Two equal side plates hang a magnetometer sensor under the tip of a boom. I need the plate; two a year.

Datum: the boom tube's axis at its outer end, with distances back along the tube and down. The tube is 44.45 mm across and has level cross holes for M6 at 45 and 135 mm back. The sensor is just as thick as the tube, so both plates lie flat on both. It has M6 cross holes at 75 mm back and 175 mm down, and at 180 mm back and 120 mm down. Brass M6 x 65 screws go through everything.

The sensor weighs 1.1 kg, with up to 2 kg added, and jolts treble that. Metal close to it disturbs the reading, even when it is not magnetic. Sun, dust, and some knocks from brush.

Moving metal near the sensor carries eddy currents, so the plate is acetal. It is tough and takes weather well enough for a part that is quickly replaced. The shop laser-cuts it from 6 mm sheet.

Two plates and the 44.45 mm tube make 56.45 mm, which leaves 8.5 mm of an M6 x 65 screw for its nut.

The outline is drawn taut round four circles near the screw places. At the top their radius is 22 mm, so the plate ends level with the tube's upper side; below it is 26 mm. The result is one convex shape, about 198 mm long and 248 mm high, with no inner corner to start a crack and nothing to catch brush.

The four 7 mm holes leave each screw some play. Two screws in the tube and two in the sensor stop either from turning. In a jolt the plates share about 90 N, which is little for this section.

The model, in CadQuery:

```python
"""Sensor cheek."""

import math
import cadquery as cq

CLEAR = {3: 3.4, 4: 4.5, 5: 6, 6: 7, 8: 9, 10: 11, 12: 13, 16: 16.5, 20: 20.5}
HEAD_SCREWS, SENSOR_SCREWS, HEAD_T = ((-45, 0), (-135, 0)), ((-75, -175), (-180, -120)), 6
HEAD_SHAPE = [(-45, 0, 22), (-135, 0, 22), (-195, -125, 26), (-62, -200, 26)]


def polar(r, degrees):
    return r * math.cos(math.radians(degrees)), r * math.sin(math.radians(degrees))


def hull(*circles):
    """An outline drawn taut round circles (x, y, r), given anticlockwise."""
    pairs = list(zip(circles, circles[1:] + circles[:1]))
    normals = [
        math.degrees(math.atan2(b[1] - a[1], b[0] - a[0]) - math.acos((a[2] - b[2]) / math.dist(a[:2], b[:2])))
        for a, b in pairs
    ]

    def on(c, angle):
        x, y = polar(c[2], angle)
        return c[0] + x, c[1] + y

    outline = cq.Workplane("XY").moveTo(*on(circles[0], normals[-1]))
    for (a, b), before, after in zip(pairs, normals[-1:] + normals, normals):
        outline = outline.threePointArc(on(a, before + (after - before) % 360 / 2), on(a, after))
        outline = outline.lineTo(*on(b, after))
    return outline.close()


cheek = (
    hull(*HEAD_SHAPE)
    .pushPoints(HEAD_SCREWS + SENSOR_SCREWS)
    .circle(CLEAR[6] / 2)
    .extrude(HEAD_T / 2, both=True)
)

result = cheek
```
